The cap closes a robot's sensor head, continues the cast body's skin and comes off for service; it sees knocks and coolant splashes indoors, and 200 are needed a year. Along the head's axis from the wrist centre, the body ends in a face crossing the axis at 38 mm and leaning 20°, nearest the wrist in front, with a skin radius of about 58 mm, a 4.5 mm wall and a 1.5 mm foam gasket to be squeezed to 1 mm; M3 screws come in through that wall 38° either side of the front at 15 mm and 113° either side at 36 mm. Inside, modules reach 53 mm from the axis near the seam, between 75° and 100° either side of the front, and 152 mm along it; the camera needs a 20 x 99 mm window in front, two presence sensors need panels 50° to each side, all 1.2 mm thick at their edges, the voice module at the end needs sound openings, and the forearm passes 75 mm from the axis near the wrist and 59 mm from it beside the cap's closed end.

The cap has recesses facing three ways, sound slits facing four and tabs inside. A mould would need many slides for 200 a year, so it is sintered in PA12, filled and painted.

The wall is 3 mm. Each pane lies in a 1.5 mm recess, 0.3 mm below the skin, on a ledge about 2 mm wide for the adhesive. Four slits of 28 x 2.4 mm near the closed end let sound through and leave wall round them for watertight membranes.

The screws come from outside through the body's wall, so four tabs, 12 mm wide, reach past the seam into the body with 0.2 mm of play. They hold brass M3 inserts, because nylon threads would wear with repeated service. The tabs' play is too small for a wall left as cast, which can stray by 0.5 mm or more: they might not go in. The body's designer is therefore asked for 1 mm more metal inside at each of the four tabs, 16 mm wide and 20 mm deep from the face, milled back to the 4.5 mm wall; the cap must not be made before the body has this. The edge stops 1 mm from the body's face, which sets the gasket's squeeze.

The model, in build123d:

```python
"""Head cap. Z = 0 is the wrist centre; the cap lies toward -Z, and its front looks along -Y."""

import math
from bisect import bisect
from build123d import *

HEAD_CURVE = [(50, 50), (55, 18), (58, -35), (56, -80), (50, -122), (44.5, -149)]  # r, z
HEAD_TOP, HEAD_EDGE, HEAD_WALL, CAP_WALL, PANE = -159, 8, 4.5, 3, 1.5
HEAD_SEAM = Pos(0, 0, -38) * Rot(160, 0, 0)
CAMERA_WINDOW = [(10, -137, 9.9), (10, -38, 9.9)]  # half outline: x, z, radius
SIDE_PANEL, SIDE_PANEL_AT = [(-13, -139, 7), (13, -139, 7), (22, -82, 9), (8, -60, 9), (-20, -64, 9)], 50
SLIT, SLIT_Z, SLITS_AT, TOP_SEAM = (28, 2.4), -147, (45, 135, 225, 315), 0.5
CAP_GASKET_T = 1.5
CAP_GAP = 1
CAP_SCREWS = ((-38, -15), (38, -15), (-113, -36), (113, -36))  # angle from the front, z
SLIDE = 0.2


def radially(angles, r, z):
    return [Rot(0, 0, a) * Pos(r, 0, z) * Rot(0, 90, 0) for a in angles]


def take(*solids):
    add(list(solids), mode=Mode.SUBTRACT)


def block(x0, x1, y0, y1, z0, z1):
    return Solid.make_box(x1 - x0, y1 - y0, z1 - z0, Plane((x0, y0, z0)))


def rod(d, z0, z1, at=Location()):
    return Solid.make_cylinder(d / 2, abs(z1 - z0), Plane((0, 0, min(z0, z1)))).moved(at)


def tube(outside, inside, z0, z1, at=Location()):
    return spun((inside / 2, z0), (outside / 2, z0), (outside / 2, z1), (inside / 2, z1)).moved(at)


def spun(*runs):
    """A solid of revolution about Z. A run is a point (r, z), or a list of points that a smooth curve passes through."""
    runs = [[Vector(r, 0, z) for r, z in (run if isinstance(run, list) else [run])] for run in runs]
    edges = []
    for run, after in zip(runs, runs[1:] + runs[:1]):
        edges += [Edge.make_spline(run)] if len(run) > 1 else []
        edges += [Edge.make_line(run[-1], after[0])] if (run[-1] - after[0]).length > 1e-6 else []
    return Solid.revolve(Face(Wire(edges)), 360, Axis.Z)


def mirrored(half):
    """A whole outline, anticlockwise, from its right half listed upward."""
    return [*half, *((-x, y, r) for x, y, r in reversed(half))]


def corner_arcs(corners, grow=0):
    """A convex outline (x, y, radius), anticlockwise, grown by so much: start, end, centre and radius of each corner."""
    spots, arcs = [Vector(x, y) for x, y, _ in corners], []
    for i, (p, (_, _, r)) in enumerate(zip(spots, corners)):
        a, b = (p - spots[i - 1]).normalized(), (spots[(i + 1) % len(spots)] - p).normalized()
        out_a, out_b, radius = Vector(a.Y, -a.X), Vector(b.Y, -b.X), r and max(r + grow, 0)
        centre = p + (out_a + out_b) * ((grow - radius) / (1 + out_a.dot(out_b)))
        arcs.append((centre + out_a * radius, centre + out_b * radius, centre, radius))
    return arcs


def outline(corners, grow=0, z=0):
    """Two corners about one centre become one arc."""
    arcs, edges = [], []
    for start, end, centre, r in corner_arcs(corners, grow):
        joined = arcs and (arcs[-1][2] - start).length < 1e-6
        arcs.append((arcs.pop()[0], start, end) if joined else (start, centre + (start + end - centre * 2).normalized() * r if r else None, end))
    for (start, middle, end), after in zip(arcs, arcs[1:] + arcs[:1]):
        edges += [] if middle is None else [Edge.make_three_point_arc(start, middle, end)]
        edges.append(Edge.make_line(end, after[0]))
    return Wire(edges).moved(Pos(0, 0, z))


def prism(corners, z0, z1, at=Location(), grow=0):
    return Solid.extrude(Face(outline(corners, grow, z0)), (0, 0, z1 - z0)).moved(at)


def oblong(width, height, r):
    return mirrored([(width / 2, -height / 2, r), (width / 2, height / 2, r)])


def stations(rows, step):
    """Rows at even steps, on curves that pass through the given ones and never overshoot them."""
    spans = [b[0] - a[0] for a, b in zip(rows, rows[1:])]
    rates = [[(v - u) / h for u, v in zip(a, b)] for a, b, h in zip(rows, rows[1:], spans)]
    slopes = [rates[0], *([2 * p * q / (p + q) if p * q > 0 else 0 for p, q in zip(a, b)] for a, b in zip(rates, rates[1:])), rates[-1]]
    count, out = round(sum(spans) / step), []
    for i in range(count + 1):
        z = rows[0][0] + sum(spans) * i / count
        k = min(bisect([r[0] for r in rows], z) - 1, len(spans) - 1)
        h = spans[k]
        t = (z - rows[k][0]) / h
        out.append([(1 + 2 * t) * (1 - t) ** 2 * a + t * (1 - t) ** 2 * h * p + t * t * (3 - 2 * t) * b + t * t * (t - 1) * h * q
                    for a, b, p, q in zip(rows[k], rows[k + 1], slopes[k], slopes[k + 1])])
    return out


def head_shape(less=0):
    """The head's outside, or what lies so far under it."""
    curve = [(r - less, z) for r, z in HEAD_CURVE]
    (r, z), top = curve[-1], HEAD_TOP + less
    edge = HEAD_EDGE - less
    corner = [(r - edge * (1 - math.cos(a)) - 1.6 * math.sin(a), z - edge * math.sin(a)) for a in (math.pi * k / 10 for k in range(5))]
    return spun((0, curve[0][1]), curve, [*corner, (r - edge - 2, z - edge)], [(r - edge - 2, z - edge), (r / 2, top + 0.8), (0, top)])


def beyond(at, z=0):
    return block(-150, 150, -150, 150, z, 300).moved(at)


def head_radius(z):
    return min(stations([(z, r) for r, z in reversed(HEAD_CURVE)], 1), key=lambda row: abs(row[0] - z))[1]


def cap_screw_places(under=0):
    return [radially([a - 90], round(head_radius(z), 1) - under, z)[0] for a, z in CAP_SCREWS]


def pane_prism(which, grow=0):
    """The camera's window (0), or the side panel on the left (-1) or right (1), seen along the head's radius."""
    corners = mirrored(CAMERA_WINDOW) if not which else SIDE_PANEL if which > 0 else [(-x, z, r) for x, z, r in reversed(SIDE_PANEL)]
    return prism(corners, 25, 70, Rot(0, 0, which * SIDE_PANEL_AT) * Rot(90, 0, 0), grow)


INSERT = (4.6, 4)  # hole and length of the brass inserts for M3


def cap_insert_places():
    return cap_screw_places(HEAD_WALL + SLIDE + 0.4)


def behind_slit(width, high, r):
    return prism(oblong(width, high, r), 30, 60, Pos(0, 0, SLIT_Z) * Rot(90, 0, 0))


with BuildPart() as cap:
    add(head_shape().cut(head_shape(CAP_WALL)))
    for which in (-1, 0, 1):
        take(pane_prism(which, SLIDE).cut(head_shape(PANE)), pane_prism(which, -2))
    add(beyond(HEAD_SEAM, CAP_GAP), mode=Mode.INTERSECT)
    for angle, z in CAP_SCREWS:
        tab = block(-6, 6, -70, -30, z - 22, z + 6).moved(Rot(0, 0, angle))
        add((head_shape(HEAD_WALL + SLIDE) & tab).fuse(head_shape(CAP_WALL - 0.5) & tab & beyond(HEAD_SEAM, CAP_GASKET_T + 0.5)).cut(head_shape(HEAD_WALL + 5)))
    take(tube(120, 2 * (round(head_radius(SLIT_Z), 1) - TOP_SEAM), SLIT_Z - TOP_SEAM / 2, SLIT_Z + TOP_SEAM / 2))
    take(*(behind_slit(*SLIT, 1.1).moved(Rot(0, 0, a)) for a in SLITS_AT))
    take(*(rod(INSERT[0], -8, 1, at) for at in cap_insert_places()))

result = cap.part
```
